- Needed: 60 a year, to hold down the hem of a fabric curtain on a moving clamp.
- Datum: the hem's middle. The hem is 1,060 mm long and 1 mm thick.
- Below it lies a bar, 25 mm wide and 6 mm thick, with M6 threads at 0 and ±490 mm, and plain holes at ±220 mm over M6 nuts in the clamp's feet.
- The cloth is slit round each foot, so its edges near ±220 mm need holding as well.
- Load: the weight and drag of the cloth.
- A fitter takes the part off from above when the curtain is worn, and uses it again.
- Indoors, with carton dust.

Screws alone would tear out of a 1 mm hem; a strip spreads their grip along it. This one runs the hem's full 1,060 mm and is 25 mm wide, like the bar below, so the cloth is held between two equal faces.

Five 6.6 mm holes, at 0, ±220 and ±490 mm, meet all the threads beneath. The longest stretch between screws is 270 mm, and the ends stand out by 40 mm. The strip is only 3 mm thick, because the bar underneath gives the stiffness and this part just presses.

It is sawn from 6063-T6 flat bar, drilled and anodised. With no threads of its own, it has nothing to wear out when the curtain is changed.

CAD program (FreeCAD, mm):

```python
"""Side hem strip."""

import FreeCAD as App
import Part
from FreeCAD import Vector

CLEAR = {4: 4.5, 5: 5.5, 6: 6.6, 8: 9, 10: 11, 12: 13.5, 16: 17.5}
PROFILE = 40
FRAME_W = 480
UPRIGHT_X = (FRAME_W - PROFILE) / 2
HEM_W = 25
HEM_T = 3

hem_screws = (-490, 0, 490)
length = 1060
width = HEM_W
t = HEM_T
holes = [Part.makeCylinder(CLEAR[6] / 2, t + 2, Vector(x, 0, -1))
         for x in (-UPRIGHT_X, UPRIGHT_X) + hem_screws]

bar = Part.makeBox(length, width, t, Vector(-length / 2, -width / 2, 0))

result = bar.cut(holes)
Part.show(result)
```
